In the arm of a rolling camera head, a short row of fine gears tilts the camera. Two equal intermediate gears bridge the gap between the driving gear and the camera's own. Design that intermediate gear.

- Driving gear: module 0.5, 24 teeth, stainless steel, 13.25 mm away.
- The other intermediate gear: 14.5 mm away. Camera gear: 36 teeth, 16.25 mm away.
- Bearing: 3 x 7 x 3 mm, play class MC4, its inner ring fixed on a pin against a collar of 4.3 mm diameter, 0.8 above the pocket's floor. The gear must not creep along it toward the cover.
- Pocket: 4.5 mm deep under a flat cover.
- The drive slips at 0.27 N m on the driving gear. Play shows in the picture, so keep it small.
- Slow, greased, dry gas. 240 a year.

The three centre distances fix 29 teeth and a tip diameter of 15.5 mm. 0.27 N m at the driving gear's 6 mm radius puts 45 N on a tooth. Over a 3.9 mm face that is about 65 MPa at the root, which free-cutting brass bears, and brass runs well against stainless steel. It is turned and hobbed.

The 3.9 mm face leaves 0.2 mm to the pocket's floor and 0.4 mm to the cover.

The bearing is pressed into a bore of 6.99 mm from the cover's side, up to a lip 0.6 mm thick. The press takes about 0.006 mm of the bearing's play, and class MC4 has at least 0.008 mm. The lip stops the gear from moving out toward the cover. Its 6 mm hole passes the pin's collar with 0.85 mm all round.

The teeth are thinned by only 0.025 of the module, less than half of what I would give a plain drive, because every mesh adds to the play at the camera.

The model, in build123d:

```python
"""Tilt idler. z counts from the middle of the head: the pocket's floor is at z = 25.5, the cover at z = 30."""

from functools import cache
from math import acos, cos, degrees, pi, radians, sin, tan
from build123d import *

LEAD = 0.3  # lead-in of bores and shaft ends
BEARING_PRESS = 0.01
FINE_M = 0.5
TILT_Z = (36, 29, 29, 24)
TILT_GEAR_X = (25.7, 29.6)
BACKLASH, AIM_BACKLASH = 0.06, 0.025  # of the module, on each gear; the smaller from the worm that turns the driving gear to the camera, where it leaves 0.8 degrees of play
TILT_IDLER_BEARING = (3, 7, 3)
TILT_IDLER_LIP = (6, 0.6)


def polar(radius, angle):
    return radius * cos(radians(angle)), radius * sin(radians(angle))


def tip(module, count):
    return module * (count + 2)


TILT_IDLER = TILT_GEAR_X[0], [(tip(FINE_M, TILT_Z[1]), TILT_GEAR_X[1])]
TILT_IDLER_SEAT = TILT_GEAR_X[0] + TILT_IDLER_LIP[1]
TILT_IDLER_HOLLOW = TILT_GEAR_X[0], [(TILT_IDLER_LIP[0], TILT_IDLER_SEAT), (TILT_IDLER_BEARING[1] - BEARING_PRESS, TILT_GEAR_X[1])]


def stepped(start, rounds, inside=False, lead=LEAD):
    """The (radius, z) corners of a row of diameters, with a lead-in on every edge that stands out."""
    way, points = -1 if inside else 1, []
    for k, (d, end) in enumerate(rounds):
        begin = rounds[k - 1][1] if k else start
        before, after = (way * (d - rounds[n][0]) / 2 if 0 <= n < len(rounds) else 1 for n in (k - 1, k + 1))
        first, last = (min(lead, step / 3, (end - begin) / 4) for step in (before, after))
        points += [(d / 2 - way * first, begin), (d / 2, begin + first)] if before > 0 else [(d / 2, begin)]
        points += [(d / 2, end - last), (d / 2 - way * last, end)] if after > 0 else [(d / 2, end)]
    return points


def half_section(points):
    with BuildSketch(Plane.XZ) as section:
        Polygon(*points, align=None)
    return section.sketch


def turned(outside, hollow=None):
    """The half section of a turned piece."""
    inner = stepped(*hollow, inside=True) if hollow else [(0, outside[0]), (0, outside[1][-1][1])]
    return half_section(stepped(*outside) + inner[::-1])


def flank(module, count, backlash):
    """(radius, half angle of a tooth) from root to tip, 20 degree involute."""
    pitch = module * count / 2
    base, root = pitch * cos(radians(20)), pitch - 1.25 * module
    involute = lambda r: degrees(tan(acos(base / r)) - acos(base / r))
    half = lambda r: degrees((pi * module / 2 - backlash) / 2 / pitch) + involute(pitch) - involute(max(r, base))
    return [(r, half(r)) for r in (root, max(base, root + 0.25 * module), pitch, pitch + module)]


@cache
def teeth(module, count, backlash=BACKLASH):
    """A spur gear's outline, with a tooth on +x."""
    side = flank(module, count, backlash * module)
    up, down = ([polar(r, s * a) for r, a in side] for s in (-1, 1))
    with BuildLine() as tooth:
        Line(*up[:2])
        ThreePointArc(*up[1:])
        RadiusArc(up[3], down[3], -side[3][0])
        ThreePointArc(*down[:0:-1])
        Polyline(down[1], down[0], polar(side[0][0], 360 / count - side[0][1]))
    with BuildSketch() as gear:
        add(Face(Wire([edge.rotate(Axis.Z, 360 * k / count) for k in range(count) for edge in tooth.edges()])))
    return gear.sketch


def room_round(outline, low, high):
    """What is cut away round an outline, between two heights."""
    with BuildPart() as room:
        with BuildSketch(Plane.XY.offset(low)):
            Circle(outline.bounding_box().diagonal)
            add(outline, mode=Mode.SUBTRACT)
        extrude(amount=high - low)
    return room.part


outside = TILT_IDLER
hollow = TILT_IDLER_HOLLOW
module = FINE_M
count = TILT_Z[1]
backlash = AIM_BACKLASH

start, rounds = outside
k = max(range(len(rounds)), key=lambda n: rounds[n][0])
oversize = [(d + 2 * LEAD * (n == k), end) for n, (d, end) in enumerate(rounds)]
with BuildPart() as gear:
    revolve(turned((start, oversize), hollow), Axis.Z)
    add(room_round(teeth(module, count, backlash), rounds[k - 1][1] if k else start, rounds[k][1]), mode=Mode.SUBTRACT)

result = gear.part
```
